This piece holds a hydraulic motor in line with the shaft that it drives. Measured from the shaft's axis, the motor has a pilot 82.5 mm in diameter and 6 mm long, and takes M12 screws 53.2 mm above and below, which enter from the motor's side through its 16 mm flange. Behind, two upright steel flats, 10 mm thick and 100 mm high, reach back to the bearing; their middles lie 75 mm to either side and level with the axis. A coupling hub of 70 mm turns on the same axis and comes within 9 mm of the motor's mounting face. The motor weighs about 7 kg and reverses, with up to 230 N m. The floor is 92 mm below the axis. Yearly need: 120.

Torque and alignment are the two jobs. A flat plate of S235, 12 mm thick and laser cut, does both. Its 82.8 bore centres the pilot with 0.15 mm clearance all round and clears the 70 coupling hub, which ends inside it.

Nuts would have to be held between the flats, beside the coupling, so the two screw holes are tapped M12, with one diameter of thread. Each screw takes 230 / 0.1064 = 2.2 kN across. The plate is 160 wide, so its edges lie flush with the outer faces of the flats. It is 140 high with corners of 15, which leaves a straight edge of 110 for the 100 high flats to be welded to, and 22 mm to the floor.

CAD program (build123d, mm):

```python
"""Motor plate."""

from build123d import *

UP = (0, 0, 1)
BEARING_T = 12
MOTOR_BOLTS = 106.4
STAND_HALF = 80


def outline(corners, holes=(), r=0):
    """A plate's face, with holes (x, y, d) and corners of radius r."""
    with BuildSketch() as s:
        with BuildLine():
            Polyline(*corners, close=True)
        make_face()
        if r:
            fillet(s.vertices(), r)
        for x, y, d in holes:
            with Locations((x, y)):
                Circle(d / 2, mode=Mode.SUBTRACT)
    return s.sketch


def frame(x0, y0, x1, y1):
    return [(x0, y0), (x1, y0), (x1, y1), (x0, y1)]


def centred(w, h):
    return frame(-w / 2, -h / 2, w / 2, h / 2)


face = outline(centred(2 * STAND_HALF, 140), [(0, 0, 82.8)] + [(0, s * MOTOR_BOLTS / 2, 12) for s in (-1, 1)], r=15)
t = BEARING_T

with BuildPart() as p:
    extrude(face, t, dir=UP)

result = p.part
```
